Three of these guide a steel slide bar along a beam and keep it from lifting. Measure from the groove's floor. First comes a nylon pad, 1.6 thick with a 6.4 hole, then the bar, 4 thick. The bar has a slot 14 long and 6.4 wide and slides 6 mm, several hundred times a day, without oil. Its guides must leave it free however hard they are fastened.

An M3 button screw, with a head 5.7 across and 1.65 high, comes from above through the floor to a lock nut. Magazines cover the groove 9.5 mm above its floor, and the screw's head has to stay below them. In a jam the bar pulls up on one guide with about 28 N. We need 1,200 a year.

The bar must slide while the screw is fully tight, so the screw has to clamp the bush and not the bar. I make the barrel 6 mm long: 1.6 for the pad, 4 for the bar and 0.4 of play. It stands on the groove's floor.

At 6 mm diameter it has 0.2 a side in the slot and carries a 3.2 bore for the screw. The flange is 10 across, so it overlaps the slot's edges by 1.8 on each side and takes the upward pull. It is 1.5 thick, which puts the screw's head at 6 + 1.5 + 1.65 = 9.15 mm, under the magazines.

Tin bronze is a fair partner for dry steel, though its wear has to be tested. The piece is round throughout and is turned in one chucking. A 0.3 chamfer at the foot helps it into the pad.

The part in CadQuery (millimetres):

```python
"""Guide bush."""

import cadquery as cq

EDGE = 0.3
BAR_T = 4
PAD_T = 1.6
BUSH, BUSH_L, BUSH_FLANGE, BUSH_FLANGE_T, BUSH_BORE = 6, PAD_T + BAR_T + 0.4, 10, 1.5, 3.2

bush = (
    cq.Workplane("XY")
    .circle(BUSH / 2)
    .extrude(BUSH_L)
    .faces("<Z")
    .edges()
    .chamfer(EDGE)
    .faces(">Z")
    .workplane()
    .circle(BUSH_FLANGE / 2)
    .extrude(BUSH_FLANGE_T)
    .faces(">Z")
    .workplane()
    .hole(BUSH_BORE)
)

result = bush
```
